A brushless motor needs a core 28 mm long, and we build 2,000 motors a year. The core is fixed on an 18.95 mm tube with a flat 8.95 mm from the axis, which must also stop it turning under 1.8 N m, and fourteen magnets run round it on a 41.6 mm bore, with 0.8 mm wanted between steel and magnet. It carries twelve coils, wound by machine from four 0.49 mm strands at a time over 0.2 mm of insulation; each tooth passes about 0.15 mWb, reversing at up to 440 Hz.

At 440 Hz solid steel would heat up, so the core is built from 79 sheets of 0.35 mm M270-35A. At 158,000 a year a progressive die pays, and strip with bonding varnish on both faces needs no rivets or welds through the flux path.

The outside is 40 mm, which gives the 0.8 mm gap. Twelve teeth are 3.6 mm wide: 0.15 mWb over 3.6 x 27.7 mm of steel is 1.5 T. The ring behind them carries half of that in about 2.3 mm, or 1.2 T.

Each slot's mouth is 2.5 mm. Insulated, 2.1 mm remains, and four strands side by side take 1.96 mm. The slot's inner corners have a 0.4 mm radius. The 19 mm bore slides over the tube with room for a bond, and its flat, 9 mm from the axis, sets the angle and backs the bond in torque.

CAD program (build123d, mm):

```python
"""Lamination."""

import math
from build123d import *

EDGE_BREAK = 0.2
CORE_BORE = 19
CORE_FLAT = 9  # from the axis; clocks the core and takes its torque
TEETH = 12
CORE_D = 40
SHEET_T = 0.35
TOOTH_W = 3.6
TOOTH_ROOT, TOOTH_SHOE = 11.7, 18.5  # along the tooth, from the axis
SLOT_MOUTH = 2.5  # 2.1 over the insulation: a turn's four strands pass it side by side
SLOT_RADIUS = 0.4
SLOT_OVERRUN = 0.5  # a slot runs so far past the rim


def slot_corners(coat=0.0):
    """Corners (x, y, radius) of the slot that lies along +x, between two teeth that are coated so thick."""
    half = math.radians(180 / TEETH)
    flank, root, shoe, mouth = TOOTH_W / 2 + coat, TOOTH_ROOT + coat, TOOTH_SHOE - coat, SLOT_MOUTH / 2 - coat

    def on_flank(along):
        return along * math.cos(half) + flank * math.sin(half), along * math.sin(half) - flank * math.cos(half)

    lip = (shoe - mouth * math.sin(half)) / math.cos(half)
    side = [(*on_flank(root), SLOT_RADIUS - coat), (*on_flank(shoe), SLOT_RADIUS - coat), (lip, mouth, EDGE_BREAK + coat), (CORE_D / 2 + SLOT_OVERRUN, mouth, 0)]
    return [(x, -y, r) for x, y, r in side] + side[::-1]


def slots(coat=0.0):
    """The twelve slots; a tooth lies along +x."""
    corners = slot_corners(coat)
    with BuildSketch() as slot:
        Polygon(*[c[:2] for c in corners], align=None)
        for x, y, radius in corners:
            if radius:
                fillet(slot.vertices().sort_by_distance((x, y))[0], radius)
    with BuildSketch() as pattern:
        with PolarLocations(0, TEETH, 180 / TEETH):
            add(slot.sketch)
    return pattern.sketch


def core_bore():
    """The round bore with its flat."""
    with BuildSketch() as bore:
        Circle(CORE_BORE / 2)
        split(bisect_by=Plane.YZ.offset(CORE_FLAT), keep=Keep.BOTTOM)
    return bore.sketch


with BuildPart() as lamination:
    with BuildSketch():
        Circle(CORE_D / 2)
        add(core_bore(), mode=Mode.SUBTRACT)
        add(slots(), mode=Mode.SUBTRACT)
    extrude(amount=SHEET_T)

result = lamination.part
```
